Seen from behind, the left wall of a bench bath circulator's cabinet lets out 34 m³/h of warm air below a height of 165 mm and keeps out a 12 mm test finger; we need 2,000 a year. Measured from the bench and the cabinet's centre, the base's underside is 6 mm up, with M4 threads 77 mm out and 100 mm ahead and behind, and rubber feet start 114 mm ahead and behind; the back frame has its rear face 158 mm behind, with an M4 thread 77 mm out and 164 mm up, and the back panel lies 1 mm beyond that face. At the top the frame's side is 86 mm out and the deck's rim hangs to 346 mm, its inner face 89 mm out, while the front panel's side, also 89 mm out, starts 134.5 mm ahead and should lie flush with the wall.

The wall has to vent, shield and close the gap between base, back frame and deck. It is 1 mm DC01 steel, punched, bent and powder coated; one punch cuts all its slots.

- **Slots:** 36 of 50 × 4.5 mm open 81 cm², so 34 m³/h leaves at 1.2 m/s. A 12 mm finger can't enter 4.5 mm.
- **Top edge:** it steps in 2 mm to rest on the frame's side and ends at 349 mm, 3 mm up behind the deck's rim, so no gap shows.
- **Foot:** a 20 mm flange lies under the base and takes two screws from below. It is 220 mm long, which keeps it 4 mm clear of the rubber feet.
- **Back flange:** 1 mm thick, it fills the gap between frame and back panel, and their screw clamps it.
- **Front flange:** 7.5 mm wide, it stiffens the edge that no frame supports.

The part in build123d (millimetres):

```python
"""Left panel."""

from math import radians, tan
from build123d import *

T = 1
M4_CLEAR = 4.5
HALF_W, HALF_D, FOOT_H, FLANGE = 89, 160, 6, 20
BOTTOM = FOOT_H - T
PANEL_TOP = 349
SEAM_Y, JOGGLE_Z, JOGGLE = 134, 339, 2
SLOT_H, SLOT_PITCH, SLOT_Z, SLOT_ROWS = 4.5, 12, 28.5, 12
SIDE_SLOT, SIDE_COLUMN, SIDE_SLOT_Y, SIDE_SKEW = 50, 55, -19, 1
BACK_SCREWS = [(-77, 164), (77, 164)]
SIDE_FOOT, SIDE_SCREWS = 110, [(x, y) for x in (-77, 77) for y in (-100, 100)]


def route(corners, r):
    """Straights through the corners, joined by bends."""
    corners = [Vector(p) for p in corners]
    here = corners[0]
    with BuildLine() as path:
        for a, b, c in zip(corners, corners[1:], corners[2:]):
            u, v = (b - a).normalized(), (c - b).normalized()
            back = r * tan(radians(u.get_angle(v)) / 2)
            if (b - u * back - here).length > 0.001:
                Line(here, b - u * back)
            here = b + v * back
            TangentArc(b - u * back, here, tangent=u)
        Line(here, corners[-1])
    return path.wire()


def fold(plane, middle, t, start, end):
    """Sheet folded along a middle line with an inner radius of t, from start to end along the plane's normal."""
    with BuildPart() as sheet:
        with BuildSketch(plane.offset(start)):
            trace(route(middle, 1.5 * t), t)
        extrude(amount=end - start, dir=plane.z_dir)
    return sheet.part


def block(xs, ys, zs):
    """A box between two values on each axis."""
    return Solid.make_box(*(abs(b - a) for a, b in (xs, ys, zs)), Plane((min(xs), min(ys), min(zs))))


def pins(plane, points, d, depth=None):
    """Cylinders on a plane, to cut holes with: to a depth, or right through."""
    with BuildPart() as cutters:
        with BuildSketch(plane), Locations(*points):
            Circle(d / 2)
        extrude(amount=depth or 600, both=not depth)
    return cutters.part


def joggle(side):
    """Middle line of a panel's top edge, which steps in under the deck's rim."""
    x = HALF_W - T / 2
    return [(side * x, JOGGLE_Z), (side * (x - JOGGLE), JOGGLE_Z + 6), (side * (x - JOGGLE), PANEL_TOP)]


side = -1

x, inner, low, back, front = side * (HALF_W - T / 2), side * (HALF_W - FLANGE), BOTTOM + T / 2, 1.5 * T - HALF_D, SEAM_Y - T
with BuildPart() as panel:
    add(fold(Plane.XZ, [(x, BOTTOM), *joggle(side)], T, 1.5 * T - front, -back - 1.5 * T))
    add(block((x - T, x + T), (-SIDE_FOOT - 2, SIDE_FOOT + 2), (0, BOTTOM + 3)), mode=Mode.SUBTRACT)  # bend reliefs
    add(fold(Plane.XZ, [(inner, low), (x, low), (x, 20)], T, -SIDE_FOOT, SIDE_FOOT))
    add(fold(Plane.XY, [(inner, back), (x, back), (x, 0)], T, 9, JOGGLE_Z - 3))
    add(fold(Plane.XY, [(x, 0), (x, front), (x - side * 7, front)], T, 20, 320))
    with BuildSketch(Plane.YZ):
        with Locations(*[(SIDE_SLOT_Y - SIDE_SKEW * k, SLOT_Z + SLOT_PITCH * k) for k in range(SLOT_ROWS)]), GridLocations(SIDE_COLUMN, 0, 3, 1):
            Rectangle(SIDE_SLOT, SLOT_H)
    extrude(amount=side * HALF_W, mode=Mode.SUBTRACT)
    add(pins(Plane.XZ, BACK_SCREWS, 5), mode=Mode.SUBTRACT)
    add(pins(Plane.XY, SIDE_SCREWS, M4_CLEAR), mode=Mode.SUBTRACT)

result = panel.part
```
